A gearbox on a robot's turret moves the forearm through a crank and a long rod. Design the crank. Datum: its turning axis and its middle plane, in mm.

- Drive: a flanged shaft bears on the crank's far side at +50, with a 110 pilot and eighteen M16 on a 180 circle. With the crank level, a 10 mm locating pin stands 10 out of the shaft, 72 below the axis. Three M8 on a 144 circle, one of them straight above the axis, hold the shaft until the M16 are in. The gearbox's old grease comes out through the shaft 72 from the axis, 20° from the locating pin toward the rod's eye, and needs an outlet with a plug.
- Rod: an eye 54 wide and 114 across, centred on the middle plane, 510 from the axis, to its left as seen from the near side. Its pin is 50 in diameter and is held on both sides of the eye; four M6 on a 94 circle hold the pin's flange to the near side.
- A counterweight of about 55 kg bolts on at +60 by three M16, 600, 640 and 680 from the axis, beyond the rod's pin and 8 below the crank's line. Two 10 mm pins locate it, 596 and 684 from the axis and 24 below that line.
- Loads: 24,500 N m in an emergency stop with the rod square to the crank; 105 kN along the rod when it lies 10° off the crank's line.
- Room: 110 wide out to 380 from the axis, 150 wide round the pin.
- Gearbox grease must not leak at the joint.
- Quantity: 300 a year.

Bending governs: 24,500 N m at the axis, falling to nothing at the pin. The crank therefore tapers from 184 mm deep at the hub to 92 mm at the pin, and pockets in both flanks leave an I section with a 20 mm web. Sand-cast ductile iron gives this shape, hub and clevis in one piece.

The weakest place is the root of the clevis, where the slot for the rod begins, 145 mm from the pin. There 24,500 × 145 / 510 = 7.0 kN m bends two plates about 17 mm thick and 118 mm deep, at roughly 95 MPa. Ductile iron yields at 250 MPa or more.

The slot is 60 mm wide and leaves 3 mm on either side of the eye. The clevis's far ear runs on past the pin as a pad for the counterweight, with seats for two locating pins beside the three screws. The hub is 100 mm thick, so it keeps 5 mm from the walls. Two O-ring grooves in its face, inside and outside the screw circle, seal the grease.

CAD program (CadQuery, mm):

```python
"""Crank."""

import math
import cadquery as cq

TAIL = 510
DRAFT, LEAD_IN, THROUGH = 1.5, 0.8, 4.5  # a tap runs out of its hole by THROUGH
DOWEL = (10, 30)
DOWEL_OUT = 10
PITCH = {3: 0.5, 4: 0.7, 5: 0.8, 6: 1, 8: 1.25, 10: 1.5, 12: 1.75, 16: 2, 20: 2.5}
DRAIN_D = 8
OUTPUT_BOLTS = (180, 18)
CRANK_BOLTS = (144, 3, 30)
OUTPUT_DOWEL = (0, 72)
OUTLET_R, OUTLET_ANGLE, OUTLET_DEEP = 72, 110, 22  # old grease leaves each output between two screws, so deep into the link that it drives
CRANK_HALF, CRANK_HUB, CRANK_PILOT, CLEVIS_GAP, CLEVIS_HALF = 50, 224, 110, 30, 60
CRANK_DEEP = (92, 46)
WEIGHT_DOWELS = [(-596, -24), (-684, -24)]
WEIGHT_BOLTS = [(x, 8) for x in (-600, -640, -680)]
EYE_D = 114
CAP_BOLTS = (94, 4, 45)
PIN_D = 50
RING_CORD, RING_GROOVE = 3, (4, 2.3)  # O-rings: cord, and the groove's width and depth
OUTPUT_RINGS = (120, 205)


def polar(radius, angle):
    return radius * math.cos(math.radians(angle)), radius * math.sin(math.radians(angle))


def circle_of(d, count, first=0):
    return [polar(d / 2, first + 360 * k / count) for k in range(count)]


OUTLET = polar(OUTLET_R, OUTLET_ANGLE)


def near(y, x=0, z=0):
    return cq.Workplane(cq.Plane((x, y, z), (1, 0, 0), (0, -1, 0)))


def far(y, x=0, z=0):
    return cq.Workplane(cq.Plane((x, y, z), (1, 0, 0), (0, 1, 0)))


def boss(d, face, back, x=0):
    """A drafted round boss, d across at its face."""
    root = d / 2 + abs(face - back) * math.tan(math.radians(DRAFT))
    return (
        cq.Workplane("XY", origin=(x, 0, 0))
        .polyline([(0, face), (d / 2, face), (root, back), (0, back)])
        .close()
        .revolve(360, (0, 0), (0, 1))
    )


def barrel(d, half, x=0):
    """Two bosses back to back: a hub from -half to half."""
    return boss(d, -half, 0, x).union(boss(d, half, 0, x))


def blended(body, radius):
    """A cast body with its inside corners filleted."""
    solid = body.solids().val()
    corners = []
    for edge in solid.Edges():
        middle = edge.positionAt(0.5)
        normals = [face.normalAt(middle) for face in edge.ancestors(solid, "Face")]
        if len(normals) == 2:
            across = normals[0] - normals[1]
            # beside an inside corner, this way leads into the material
            if across.Length > 0.3 and solid.isInside(middle + across * 0.1):
                corners.append(edge)
    return body.newObject(corners).fillet(radius)


def tapped(spots, d, depth, pitch=None):
    """Threads, and the core holes that run on below them"""
    pitch = pitch or PITCH[d]
    return spots.cboreHole(d - pitch, d, depth, depth + 3 * pitch)


def drilled(spots, d, depth):
    """Blind holes with the drill's point at the bottom"""
    down = cq.Vector(0, 0, -1)
    drill = cq.Solid.makeCylinder(d / 2, depth, cq.Vector(), down).fuse(
        cq.Solid.makeCone(d / 2, 0, 0.3 * d, cq.Vector(0, 0, -depth), down)
    )
    return spots.cutEach(lambda loc: drill.moved(loc), True)


# the arm: a cast plate, drafted from its middle, with rounded edges
crank = (
    near(0)
    .polyline([(0, CRANK_DEEP[0]), (-TAIL, CRANK_DEEP[1]), (-TAIL, -CRANK_DEEP[1]), (0, -CRANK_DEEP[0])])
    .close()
    .extrude(CRANK_HALF - 3, taper=DRAFT)
    .faces("<Y")
    .edges()
    .fillet(8)
)
crank = crank.union(crank.mirror("XZ"))

# pockets leave an I section
pocket_outline = (
    cq.Sketch()
    .polygon([(-130, 60), (-340, 36), (-340, -36), (-130, -60), (-130, 60)])
    .vertices()
    .fillet(16)
)
pocket = near(60).placeSketch(pocket_outline).extrude(50, taper=DRAFT).faces("<Y").edges().fillet(8)
crank = crank.cut(pocket).cut(pocket.mirror("XZ"))

# hub, eye and the pad for the counterweight
crank = crank.union(barrel(CRANK_HUB, CRANK_HALF)).union(barrel(EYE_D, CLEVIS_HALF, -TAIL))
pad_outline = (
    cq.Sketch()
    .polygon([(-704, -40), (-TAIL, -52), (-TAIL, 44), (-704, 24), (-704, -40)])
    .vertices("<X")
    .fillet(20)
)
crank = crank.union(near(CLEVIS_HALF).placeSketch(pad_outline).extrude(CLEVIS_HALF - CLEVIS_GAP + 4, taper=-DRAFT))
crank = blended(crank, 3)

# room in the clevis and in the hub
clevis = cq.Workplane("XY", origin=(-TAIL - 45, 0, 0)).box(380, 2 * CLEVIS_GAP, 200).edges("|Z").fillet(14)
crank = (
    crank.cut(clevis)
    .cut(boss(90, CRANK_HALF + 40, CRANK_HALF - 60))
    .cut(boss(140, 6, -CRANK_HALF - 40).edges(">Y").fillet(10))
)

# shaft register
hub = far(CRANK_HALF)
crank = crank.copyWorkplane(hub).pushPoints([(0, 0)]).cskHole(CRANK_PILOT, CRANK_PILOT + 2 * LEAD_IN, 90, 10)

# output screws, shaft screws and dowel hole
crank = tapped(crank.copyWorkplane(hub).pushPoints(circle_of(*OUTPUT_BOLTS)), 16, 40)
crank = tapped(crank.copyWorkplane(hub).pushPoints(circle_of(*CRANK_BOLTS)), 8, 18)
crank = crank.copyWorkplane(hub).pushPoints([OUTPUT_DOWEL]).hole(DOWEL[0], DOWEL_OUT + 2)

# grease outlet: two drillings that meet, and the plug's thread
port_r = CRANK_HUB / 2 + 1
port_x, port_v = polar(port_r, OUTLET_ANGLE)
port = cq.Workplane(cq.Plane((port_x, CRANK_HALF - OUTLET_DEEP, -port_v), (0, 1, 0), (port_x, 0, -port_v)))
crank = drilled(crank.copyWorkplane(hub).pushPoints([OUTLET]), DRAIN_D, OUTLET_DEEP + 4)
crank = drilled(crank.copyWorkplane(port).pushPoints([(0, 0)]), DRAIN_D, port_r - OUTLET_R + 5)
crank = tapped(crank.copyWorkplane(port).pushPoints([(0, 0)]), 10, 10, pitch=1)

# O-ring grooves
for bore in OUTPUT_RINGS:
    inner = bore / 2 + (RING_CORD - RING_GROOVE[0]) / 2
    crank = crank.cut(far(CRANK_HALF).circle(inner + RING_GROOVE[0]).circle(inner).extrude(-RING_GROOVE[1]))

# the bore for a flanged rod pin, which goes in from the near side, through the two ears of the clevis
for ear in (near(-CLEVIS_HALF, -TAIL), far(CLEVIS_HALF, -TAIL)):
    crank = (
        crank.copyWorkplane(ear)
        .pushPoints([(0, 0)])
        .cskHole(PIN_D, PIN_D + 2 * LEAD_IN, 90, CLEVIS_HALF - CLEVIS_GAP)
    )
crank = tapped(crank.copyWorkplane(near(-CLEVIS_HALF, -TAIL)).pushPoints(circle_of(*CAP_BOLTS)), 6, 15)

# counterweight: holes into which dowels are pressed, and screws
for x, z in WEIGHT_DOWELS:
    crank = crank.copyWorkplane(far(CLEVIS_HALF, x, z)).pushPoints([(0, 0)]).hole(DOWEL[0], DOWEL[1] - DOWEL_OUT)
crank = tapped(
    crank.copyWorkplane(far(CLEVIS_HALF)).pushPoints(WEIGHT_BOLTS), 16, CLEVIS_HALF - CLEVIS_GAP + THROUGH
)

# holes by which a large piece is screwed to the mill's fixture
crank = (
    crank.copyWorkplane(far(CLEVIS_HALF))
    .pushPoints([(-150, -30), (-150, 30), (-315, -15), (-315, 15)])
    .hole(8, 70)
)

result = crank
```
